- Carries a welding robot's arm and two main motors on its swivel reducer; 300 a year, indoors.
- Datum: swivel axis, floor z = 0, arm toward −x; mm.
- Reducer output: z 298, Ø426; M16 at R165, at 0, 22, 44, 136, 158, −40, −62, −84, −106, −128°; Ø16 pins at R180, 11° and −117°.
- Greased gears: Ø240 on the axis, Ø68 at y 150, z 307 to 332. Bearing Ø150 × 16 above, from z 332.
- Swivel motor: at y 150, face z 386, spigot Ø114.3, M12 on a 200 circle.
- Cable tube Ø100 on the axis, in a lip seal Ø120 × 10 from z 349; its harness leaves toward +x.
- Guards, on M8 at z 346: front at x 61 and 87, y −230; rear at x 250, y −50 and −10. Harness bracket: upright at y −58, on M8 at x 72 and 112, z 452.
- Shoulder reducer: axis along y at x −330, z 690; flange y 5, spigot Ø345, body Ø336 to y −145, 24 M12 on a 430 circle.
- Stops: a pawl at R277, top z 299; arm buffers Ø75 at R250, y −70, faces 51 ahead of and 74 behind the arm's axis, met 137° forward and 92° back from upright.
- Loads: 400 kg arm and payload; 6,900 N·m shoulder peak; 27.5 kN per buffer; 21 kN from the pawl.

One piece has to join a level reducer face to an upright one 330 mm out, with a gear room and a cable path between them. That is a cored shape, so I sand cast it in ductile iron. It is cast on its side and milled from three sides.

The pedestal is a 24 mm wall with deeper edge ribs and a middle rib, braced toward +x by a 20 mm web. It runs into a barrel round the shoulder reducer. The barrel's Ø480 ring takes the 24 screws.

The floor is cored from below for the gears. The pinion's room is R65, which leaves a 10 mm wall to the bearing's seat. At R80 it would cut 5 mm into that seat and leave a gap 39 mm wide there, with feather edges. The M16 heads are sunk to z 330, which leaves 32 mm of iron under them. Behind the web, an open trough leads the harness out toward +x. Its end wall and deck have no draft, and the motor's block stands across the pull, so the trough takes a core of its own.

The stops are cast on: a tapered dog under the floor reaches down to z 270, overlapping the pawl by 29, and two shelves meet the arm's buffers. The other faces have 1.2° of draft, which eats into the stock where they are milled. The ring keeps its 4 mm, but the swivel reducer's face runs from 6 mm at the parting down to 1.3 at its edge, and the motor's face and the guard pads down to 2 to 3. That is too little for a sand casting of this size to clean up. Before the pattern is made, the reducer's face needs 3 mm more, and the motor's face and the pads 2 mm more, so that each keeps at least 4. The model still lacks this extra stock.

Sideways stiffness is the weak side of a single wall, and needs testing.

CAD program (CadQuery, mm):

```python
"""Turret."""

import math
import cadquery as cq

SHOULDER_OUT, SHOULDER_HIGH = 330, 690
SHOULDER_RANGE = (-135, 90)
OVERRUN = 2
WORLD = cq.Location((0, 0, 0))
DRAFT, STOCK, RIDGE_STOCK, LEAD_IN = 1.2, 4, 6, 0.5  # a face across the parting has most stock on its ridge
SLOPE = math.tan(math.radians(DRAFT))
PITCH = {3: 0.5, 4: 0.7, 5: 0.8, 6: 1, 8: 1.25, 10: 1.5, 12: 1.75, 16: 2, 20: 2.5}
CLEAR = {3: 3.4, 4: 4.5, 5: 5.5, 6: 6.6, 8: 9, 10: 11, 12: 13.5, 16: 17.5, 20: 22}
COUNTERBORE = {4: 8, 5: 10, 6: 11, 8: 15, 10: 18, 12: 20, 16: 26, 20: 40}
DRILL_POINT, JIG_POINT, LARGEST_TWIST_DRILL = 140, 118, 25
FACING = {"+Z": ((1, 0, 0), 0), "-Z": ((1, 0, 0), 180), "+Y": ((1, 0, 0), -90), "-Y": ((1, 0, 0), 90), "+X": ((0, 1, 0), 90)}
CENTRE = [(0, 0)]


def polar(radius, angle, about=(0, 0)):
    return about[0] + radius * math.cos(math.radians(angle)), about[1] + radius * math.sin(math.radians(angle))


def ring(d, count, start=0.0, about=(0, 0)):
    return [polar(d / 2, start + 360 * k / count, about) for k in range(count)]


def oblong(u0, u1, v0, v1, radius=0):
    return [(u0, v0, radius), (u1, v0, radius), (u1, v1, radius), (u0, v1, radius)]


def spots(face, level, points=CENTRE):
    """Places on the face that looks along `face`; points are on the two other axes, in the order x, y, z."""
    k = "XYZ".index(face[1])
    return [cq.Location((*p[:k], level, *p[k:2]), *FACING[face]) for p in points]


def spot(face, level, point=(0, 0)):
    return spots(face, level, [point])[0]


def across(axis, level):
    return {"X": cq.Plane.YZ((level, 0, 0)), "Y": cq.Plane.XZ((0, level, 0)), "Z": cq.Plane.XY((0, 0, level))}[axis]


def outline(corners):
    """A closed wire through corners (u, v) or (u, v, radius)."""
    points = [c[:2] for c in corners]
    if sum(a[0] * b[1] - a[1] * b[0] for a, b in zip(points, points[1:] + points[:1])) < 0:
        points.reverse()
    wire = cq.Wire.makePolygon([cq.Vector(*p) for p in points], close=True)
    for corner in corners:
        if len(corner) > 2 and corner[2]:
            at = cq.Vector(*corner[:2])
            nearest = min(wire.Vertices(), key=lambda v: (v.Center() - at).Length)
            wire = wire.fillet2D(corner[2], [nearest])
    return wire


def prism(corners, axis, start, end, draft=0.0):
    """Extrudes an outline along an axis; with draft it narrows toward its end."""
    length = start - end if axis == "Y" else end - start  # the XZ plane looks along -y
    wire = outline(corners)
    if draft:
        narrowed = wire.offset2D(-abs(length) * math.tan(math.radians(draft)), "intersection")[0]
        body = cq.Solid.makeLoft([wire, narrowed.translate(cq.Vector(0, 0, length))])
    else:
        body = cq.Workplane(obj=wire).toPending().extrude(length).val()
    return cq.Workplane(obj=body.moved(cq.Location(across(axis, start))))


def ridge(parting, low, high, reach=400):
    """A section across the parting whose two faces have draft both ways."""
    drop = reach * SLOPE
    return [(parting - reach, low + drop), (parting, low), (parting + reach, low + drop), (parting + reach, high - drop), (parting, high), (parting - reach, high - drop)]


def turn(profile, place=WORLD):
    """Revolves corners (radius, height) about the z axis of a place."""
    body = cq.Workplane(obj=outline(profile)).toPending().revolve(360, (0, 0, 0), (0, 1, 0)).val()
    return cq.Workplane(obj=body.moved(place * cq.Location(cq.Plane.XZ())))


def disc(d, start, end):
    return [(0, start), (d / 2, start), (d / 2, end), (0, end)]


class Holes:
    def __init__(self, kind, places, d, depth, through=False, pitch=0, above=0):
        self.kind, self.places, self.d, self.depth = kind, places, d, depth
        self.through, self.pitch, self.above = through, pitch, above


def drilled(places, d, depth, through=True):
    return Holes("drill", places, d, depth, through)


def tapped(places, d, depth, through=False, pitch=0):
    return Holes("tap", places, d, depth, through, pitch or PITCH[d])


def reamed(places, d, depth, through=False):
    return Holes("ream", places, d, depth, through)


def sunk(places, d, depth, above=0):
    """Counterbores and spot faces; `above` is the metal that may stand over the place."""
    return Holes("sink", places, d, depth, above=above)


def bored(place, d, depth, above=0):
    return Holes("bore", [place], d, depth, above=above)


def seat(place, d, depth):
    """An H7 bore with a lead-in."""
    return Holes("seat", [place], d, depth)


def mastering_hole(place):
    """One on each side of a joint: the two pins of the mastering gauge go in only when the axis is at zero"""
    return Holes("gauge", [place], 6, 7)


def pilot(holes):
    """Diameter and full depth of the drill for a drilled, tapped or reamed hole."""
    if holes.kind == "tap":
        return round((holes.d - holes.pitch) * 20) / 20, holes.depth + (4 if holes.through else 3) * holes.pitch
    if holes.kind == "ream":
        return holes.d - 0.2, holes.depth + 1
    if holes.kind == "gauge":  # reamed to its floor in a jig
        return holes.d - 0.2, holes.depth + 0.1
    return holes.d, holes.depth + 0.5 * holes.through


def full_depth(holes):
    """How far the tap or reamer goes."""
    return holes.depth + (2 * holes.pitch or 0.5) * holes.through


def drill(body, *features):
    tools = []
    for holes in features:
        r, (core, deep) = holes.d / 2, pilot(holes)
        mouth = [(r + LEAD_IN, 0), (r, -LEAD_IN)] if holes.kind == "seat" else [(r, holes.above)]
        wall = [(r, -full_depth(holes))] + [(core / 2, -full_depth(holes)), (core / 2, -deep)] * (core < holes.d)
        pointed = holes.kind in ("drill", "tap", "ream", "gauge") and core <= LARGEST_TWIST_DRILL
        point = JIG_POINT if holes.kind == "gauge" else DRILL_POINT
        tool = turn([(0, holes.above), *mouth, *wall, (0, -deep - pointed * core / 2 / math.tan(math.radians(point / 2)))]).val()
        tools += [tool.moved(place) for place in holes.places]
    return cq.Workplane(obj=body.val().cut(*tools))


MAIN_MOTOR = dict(side=180, spigot=114.3, circle=200)


def motor_bolts(motor, about=(0, 0)):
    return ring(motor["circle"], 4, 45, about)


SWIVEL_REDUCER = dict(
    face=113,
    output_bolts={16: [polar(165, angle) for angle in (44, 158, 136, 22, 0, -40, -62, -84, -106, -128)]},
    dowel=16, dowels=[polar(180, 11), polar(180, -117)])
SHOULDER_REDUCER = dict(case_bolts=ring(430, 24))
CABLE_TUBE = 100
BEARINGS = {6824: (120, 150, 16)}
SHOULDER_BUFFER = dict(d=75, high=40)
GREASE_THREAD = 10
GREASE_PITCH = 1


def grease_port(place, depth):
    return tapped([place], GREASE_THREAD, depth, True, GREASE_PITCH)


DRUM_TOP = 185
DOG_RADIUS = 277  # of the stop of axis 1


def around(centres, points):
    return [(a + u, b + v) for a, b in centres for u, v in points]


TURRET_LOW = DRUM_TOP + SWIVEL_REDUCER["face"]
TURRET_PARTING, TURRET_HUB, TURRET_RIM, TURRET_DECK = -10, 444, (303, 348), 371
RING_FRONT, RING_BACK, RING, BARREL_END, BARREL = -25, 5, 480, -143, 390
RING_NOTCHES = (93, 102)
WEB_FRONT, WEB_BACK, WEB_END, TROUGH_START = -78, -58, 135, -112
SHOULDER_AT = (-SHOULDER_OUT, SHOULDER_HIGH)
SHOULDER_AXIS = spot("+Y", 0, SHOULDER_AT)
TURRET_PLAN = [(-318, TURRET_PARTING), (-312, -70, 60), (-238, -236, 16), (-155, -240, 30), (-70, -282, 40), (100, -272, 40), (215, -170, 120), (280, -70, 30),
               (284, TURRET_PARTING), (278, 60, 60), (200, 190, 120), (115, 262, 40), (-115, 262, 40), (-255, 140, 120)]
WEB_EDGE = [(WEB_END + 2, 330), (WEB_END, 482, 8), (15, 492, 190), (-76, 590), (-162, 590), (-162, 720)]
PEDESTAL = [(-306, 305), (-200, 305), *WEB_EDGE, (-400, 720), (-455, 560), (-397, 410, 40)]
PEDESTAL_POCKET = [(-422, 540, 8), (-356, 392, 30), (-280, 352, 40), (-156, 352, 16), (-156, 598, 8)]
STOP_BLOCK = [(-484, 540, 4), (-493, 442, 4), (-460, 410, 8), (-385, 404, 4), (-400, 540, 4)]
DOG_LOW = 270
DOG_SIDE = [(-DOG_RADIUS + 46, 312), (-DOG_RADIUS + 34, DOG_LOW, 6), (-DOG_RADIUS - 14, DOG_LOW, 8), (-DOG_RADIUS - 36, 312)]
DOG_PLAN = [(-200, -23), (-200, 23), (-320, 15), (-320, -15)]
ARM_DOG, ARM_DOG_AT, ARM_DOG_FACES = 250, -70, (-11, 34)  # the two buffers of axis 2: radius, y, and x of their seats
STOP_EDGE = ARM_DOG_AT - SHOULDER_BUFFER["d"] / 2


def stop_face(end):
    """The inner and outer end of the face that a buffer meets past the front (0) or the rear (1) limit of the lower arm."""
    side = 2 * end - 1
    along = 90 - SHOULDER_RANGE[end] - side * OVERRUN
    return [polar(ARM_DOG_FACES[end] + side * SHOULDER_BUFFER["high"], along - 90, polar(out, along, SHOULDER_AT)) for out in (172, ARM_DOG + SHOULDER_BUFFER["d"] / 2 + 2)]


FRONT_STOP = [(-459, 414, 6), (-392, 486), (-396, 514), *stop_face(0)]
REAR_STOP = [*stop_face(1), (-46, 572, 12), (-188, 572)]
CENTRE_TEETH, PINION_TEETH = dict(module=2, count=118), dict(module=2, count=32)
SWIVEL_MOTOR_AT = (0, CENTRE_TEETH["module"] * (CENTRE_TEETH["count"] + PINION_TEETH["count"]) / 2)
SWIVEL_MOTOR_FACE, GEAR_ROOM, GEAR_ROOM_HIGH = 386, 252, 34
TUBE_SEAL = (CABLE_TUBE, 120, 10)
GUARD_SEAT = 346  # machined pads for the two turret guards
FRONT_GUARD_BOLTS, REAR_GUARD_BOLTS = [(61, -230), (87, -230)], [(250, -50), (250, -10)]
WEB_BOLTS = [(72, 452), (112, 452)]
LIFTING_HOLES = [(-215, -110), (-90, -230), (200, 130), (-170, 175)]
TURRET_GREASE = spot("+Z", GUARD_SEAT - 2, (20, -108))
TURRET_SCREW_SEAT = TURRET_LOW + 32
TURRET_HOLES = dict(
    bearing_seat=seat(spot("-Z", TURRET_LOW + GEAR_ROOM_HIGH), BEARINGS[6824][1], BEARINGS[6824][2]),
    ring_relief=bored(spot("-Z", TURRET_LOW + GEAR_ROOM_HIGH + 16), 138, 1),
    seal_seat=seat(spot("-Z", TURRET_LOW + GEAR_ROOM_HIGH + 17), TUBE_SEAL[1], TUBE_SEAL[2]),
    cable_way=bored(spot("-Z", TURRET_LOW + GEAR_ROOM_HIGH + 27), CABLE_TUBE + 3, 13),
    carrier_bolts=drilled(spots("-Z", TURRET_LOW, SWIVEL_REDUCER["output_bolts"][16]), CLEAR[16], 51),
    dowel_holes=reamed(spots("-Z", TURRET_LOW, SWIVEL_REDUCER["dowels"]), SWIVEL_REDUCER["dowel"], 22),
    bolt_seats=sunk(spots("+Z", TURRET_SCREW_SEAT, SWIVEL_REDUCER["output_bolts"][16]), COUNTERBORE[16], 0, 23),
    lifting_holes=drilled(spots("-Z", TURRET_LOW, LIFTING_HOLES), CLEAR[20], TURRET_RIM[1] - TURRET_LOW),
    motor_seat=seat(spot("+Z", SWIVEL_MOTOR_FACE, SWIVEL_MOTOR_AT), MAIN_MOTOR["spigot"], 16),
    motor_threads=tapped(spots("+Z", SWIVEL_MOTOR_FACE, motor_bolts(MAIN_MOTOR, SWIVEL_MOTOR_AT)), 12, 25),
    guard_threads=tapped(spots("+Z", GUARD_SEAT, FRONT_GUARD_BOLTS + REAR_GUARD_BOLTS), 8, 16),
    grease_seat=sunk([TURRET_GREASE], 20, 0, 8),
    grease_port=grease_port(TURRET_GREASE, TURRET_DECK - 5 - TURRET_LOW - GEAR_ROOM_HIGH),
    reducer_seat=seat(spot("+Y", RING_BACK, SHOULDER_AT), 345, 44),
    reducer_threads=tapped(spots("+Y", RING_BACK, around([SHOULDER_AT], SHOULDER_REDUCER["case_bolts"])), 12, RING_BACK - RING_FRONT, True),
    web_threads=tapped(spots("-Y", WEB_FRONT, WEB_BOLTS), 8, WEB_BACK - WEB_FRONT, True))
TURRET_MASTERING = mastering_hole(spot("+X", BARREL / 2 - 2 - SHOULDER_OUT, (BARREL_END + 13, SHOULDER_HIGH)))


def turret_trough():
    """The cable trough behind the web."""
    return prism([(TROUGH_START, WEB_BACK, 16), (WEB_END + 20, WEB_BACK), (WEB_END + 20, 20), (TROUGH_START, 20)], "Z", TURRET_RIM[1] + 1, 700)


def turret_skin():
    """The casting, with its machining stock."""
    r, half = BARREL / 2, MAIN_MOTOR["side"] / 2 + 3
    floor = prism(TURRET_PLAN, "Z", 280, 350).intersect(prism(ridge(TURRET_PARTING, *TURRET_RIM), "X", -400, 400))
    hub = turn(disc(TURRET_HUB, 270, 320), cq.Location((0, TURRET_PARTING, 0))).intersect(
        prism(ridge(TURRET_PARTING, TURRET_LOW - RIDGE_STOCK, TURRET_DECK), "X", -400, 400))
    pedestal = (
        prism(PEDESTAL, "Y", TURRET_PARTING, WEB_FRONT, DRAFT)
        .union(prism(PEDESTAL, "Y", TURRET_PARTING, RING_BACK - 3, DRAFT))
        .cut(prism(PEDESTAL_POCKET, "Y", WEB_FRONT - 1, RING_FRONT + 3, 4))
        .union(prism([(-260, -15), (-255, -54, 21), (-209, -54, 21), (-204, -15)], "Z", 340, 530))  # rib under the barrel
    )
    dog = (
        prism(DOG_SIDE, "Y", TURRET_PARTING, -30, DRAFT)
        .union(prism(DOG_SIDE, "Y", TURRET_PARTING, 30, DRAFT))
        .intersect(prism(DOG_PLAN, "Z", 260, 320))
    )
    part = floor.union(hub).union(pedestal).union(dog).cut(turret_trough())
    part = part.union(turn([(0, BARREL_END), (r - 3, BARREL_END, 4), (r, RING_FRONT, 10), (RING / 2 - 1, RING_FRONT, 4), (RING / 2, TURRET_PARTING),
                            (RING / 2 - 1, RING_BACK + STOCK), (0, RING_BACK + STOCK)], SHOULDER_AXIS))
    for end in (RING_FRONT + 1, RING_BACK - 4):
        part = part.union(prism(STOP_BLOCK, "Y", TURRET_PARTING, end, DRAFT))
    for place in spots("+Y", TURRET_PARTING, [polar(RING / 2 + 2, angle, SHOULDER_AT) for angle in RING_NOTCHES]):
        part = part.cut(turn([(0, -30), (11, -30), (10, 0), (11, 30), (0, 30)], place))
    for corners in (FRONT_STOP, REAR_STOP):
        part = part.union(prism(corners, "Y", TURRET_PARTING, STOP_EDGE, DRAFT))
    part = part.cut(turn([(0, BARREL_END), (179, BARREL_END), (175, -38), (169, -30), (168, TURRET_PARTING), (169, RING_BACK + STOCK), (0, RING_BACK + STOCK)], SHOULDER_AXIS))
    part = (
        part
        .union(prism(oblong(-half - 6, half + 6, 320, SWIVEL_MOTOR_FACE + RIDGE_STOCK, 10), "Y", SWIVEL_MOTOR_AT[1] - half, SWIVEL_MOTOR_AT[1] + half, DRAFT))
        .union(prism(oblong(-86, 86, 320, TURRET_DECK, 10), "Y", WEB_BACK - 4, SWIVEL_MOTOR_AT[1] - half + 4))
        .union(prism(oblong(42, 106, 320, GUARD_SEAT + RIDGE_STOCK, 5), "Y", WEB_FRONT + 4, -260, DRAFT))
    )
    for end in (-70, 10):
        part = part.union(prism(oblong(230, 272, 320, GUARD_SEAT + STOCK, 5), "Y", TURRET_PARTING, end, DRAFT))
    return part


def turret_room():
    """The room for the spur pair, with the cored bores above it"""
    top = TURRET_LOW + GEAR_ROOM_HIGH
    room = turn([(0, TURRET_LOW - 30), (GEAR_ROOM / 2, TURRET_LOW - 30), (GEAR_ROOM / 2, top, 4), (71, top), (71, top + 12), (47, top + 12), (47, TURRET_DECK), (0, TURRET_DECK)])
    # the pinion's room keeps a 10 mm wall to the bearing's seat
    pinion_room = turn([(0, TURRET_LOW + 7), (40, TURRET_LOW + 7, 4), (40, top - 10), (65, top - 10, 8), (65, SWIVEL_MOTOR_FACE - 15, 6), (0, SWIVEL_MOTOR_FACE - 15)],
                       cq.Location((*SWIVEL_MOTOR_AT, 0)))
    return room.union(pinion_room).union(prism([(-100, 30), (-184, 30, 16), (-172, -76, 16), (-100, -76)], "Z", TURRET_LOW + 10, top - 4))


TURRET_FACES = [(oblong(-125, 125, 45, 270, 12), SWIVEL_MOTOR_FACE), (oblong(28, 120, -280, -206, 12), GUARD_SEAT), (oblong(215, 290, -90, 30, 12), GUARD_SEAT)]

part = (
    turret_skin()
    .cut(turret_room())
    .cut(turn(disc(TURRET_HUB + 10, TURRET_LOW - 10, TURRET_LOW), cq.Location((0, TURRET_PARTING, 0))))
    .cut(turn(disc(RING + 10, RING_BACK, RING_BACK + 10), SHOULDER_AXIS))
)
for corners, level in TURRET_FACES:
    part = part.cut(prism(corners, "Z", level, level + 12))

result = drill(part, *TURRET_HOLES.values(), TURRET_MASTERING)
```
